Forty of these are needed a year. Each links the two joints of an underwater robot's shoulder and turns with the inner one through 150 degrees each way. Measure from the inner joint's output face.

- Inner end: a hub 49.96 mm across that reaches to 33 mm, with six radial M4 threads at 23.5 mm
- Outer end: a spigot 49.96 mm across from 34.5 to 68.5 mm, where its flange begins, with six radial M4 threads at 46.5 mm, in line with the others
- The inner joint's fixed cap lies 0.5 mm behind the output face and must not be touched
- Fixed cover over the first 18 mm: bore 59.5 mm
- Cover over the last 10 mm, which turns with the tube: bore 58.6 mm
- 93 N m peak, in twist or in bending
- Sea water inside and out; divers' hoses must not catch on it

The hub and the covers leave room for a 4 mm wall, from 50 mm inside to 58 mm outside. That is enough for M4 countersinks, so no screw head stands out to catch a hose.

On a surface of 29 mm radius, the rim of a 9 mm flat head would stand 4.5² / 58 = 0.35 mm proud. The countersinks are therefore 0.4 mm deeper than flush.

The tube is 64 mm long. It butts on the outer flange and stops 4.5 mm short of the output face, clear of the fixed cap. Its two rows of six holes lie 19 and 42 mm from the inner end.

It is turned and bored through in one chucking from 6061-T6, so both ends share an axis. Even with the full countersinks taken out of the section, 93 N m of twist gives about 8 MPa.

CAD program (build123d, mm):

```python
"""Shoulder tube. z runs outward from its inner end, which lies 4.5 mm out from the inner joint's output face."""

import math
from typing import NamedTuple
from build123d import *

LEAD_IN = 0.4
CLEARANCE = {2.5: 2.9, 3: 3.4, 4: 4.5, 5: 5.5, 6: 6.6, 8: 9}
SUNK_HEAD, DRILL_POINT = 2.24, 140
REAM_STOCK = 0.2
LINK_D, LINK_BORE, LINK_L, LINK_SCREWS, LINK_SCREW_Z = 58, 50, 64, 6, (19, 42)


def ring(pcd, count, start=0):
    return [(pcd / 2 * math.cos(a), pcd / 2 * math.sin(a)) for a in (math.radians(start + 360 * k / count) for k in range(count))]


class Holes(NamedTuple):
    """Like holes. Each mouth is a point on the surface; out is the way out of the material."""

    mouths: list
    out: tuple
    d: float
    depth: float
    through: bool = False
    pitch: float = 0
    sink: float = 0
    seat: tuple = ()
    reamed: bool = False

    @property
    def drill_d(self):
        return round((self.d - self.pitch - REAM_STOCK * self.reamed) * 20) / 20

    @property
    def drill_depth(self):
        return self.depth + (0 if self.through else 1.6 * self.pitch + 0.6 * self.reamed)


def sunk(mouths, out, m, depth, extra=0):
    return Holes(mouths, out, CLEARANCE[m], depth, True, sink=SUNK_HEAD * m + 2 * extra)


def turned(profile):
    """The half section of a turned piece from (diameter, z) or (diameter, z, chamfer) corners, as (radius, z)."""
    points, out = [Vector(p[0] / 2, p[1]) for p in profile], []
    for k, corner in enumerate(profile):
        ends = (points[k - 1], points[(k + 1) % len(points)]) if len(corner) > 2 else ()
        out += [points[k] + (e - points[k]).normalized() * corner[2] for e in ends] or [points[k]]
    return [(round(p.X, 4), round(p.Y, 4)) for p in out]


def spun(profile):
    """That half section, revolved about z."""
    return Solid.revolve(Face(Wire.make_polygon([(r, 0, z) for r, z in turned(profile)])), 360, Axis.Z)


def drill(*sets):
    """Takes holes out of the piece that is being built; blind ones end in the drill's point."""
    for h in sets:
        wall = [(h.sink + 1, 0.5), (h.d, (h.d - h.sink) / 2)] if h.sink else [(h.seat[0], 0.5), (h.seat[0], -h.seat[1]), (h.d, -h.seat[1])] if h.seat else [(h.d, 0.5)]
        point = h.drill_d / 2 / math.tan(math.radians(DRILL_POINT / 2))
        core = [(h.drill_d, -h.depth), (h.drill_d, -h.drill_depth)] if h.pitch or h.reamed else []
        floor = [(0, -h.depth)] if h.through else core + [(0, -h.drill_depth - point)]
        tool = spun([(0, 0.5), *wall, (h.d, -h.depth), *floor])
        add([tool.moved(Plane(m, z_dir=h.out).location) for m in h.mouths], mode=Mode.SUBTRACT)


def radial(holes, count, start, radius, z):
    """One set of holes for each way round the z axis; holes(mouths, out) makes it."""
    return [holes([(x * radius, y * radius, level) for level in z], (x, y, 0)) for x, y in ring(2, count, start)]


SHOULDER_TUBE = [(LINK_BORE, 0, LEAD_IN), (LINK_D, 0, LEAD_IN), (LINK_D, LINK_L, LEAD_IN), (LINK_BORE, LINK_L, LEAD_IN)]
LINK_SINK = 0.4
SHOULDER_TUBE_HOLES = radial(lambda at, out: sunk(at, out, 4, 5, LINK_SINK), LINK_SCREWS, 0, LINK_D / 2, LINK_SCREW_Z)
profile = SHOULDER_TUBE
holes = SHOULDER_TUBE_HOLES

with BuildPart() as piece:
    with BuildSketch(Plane.XZ):
        with BuildLine():
            Polyline(*turned(profile), close=True)
        make_face()
    revolve(axis=Axis.Z)
    drill(*holes)

result = piece.part
```
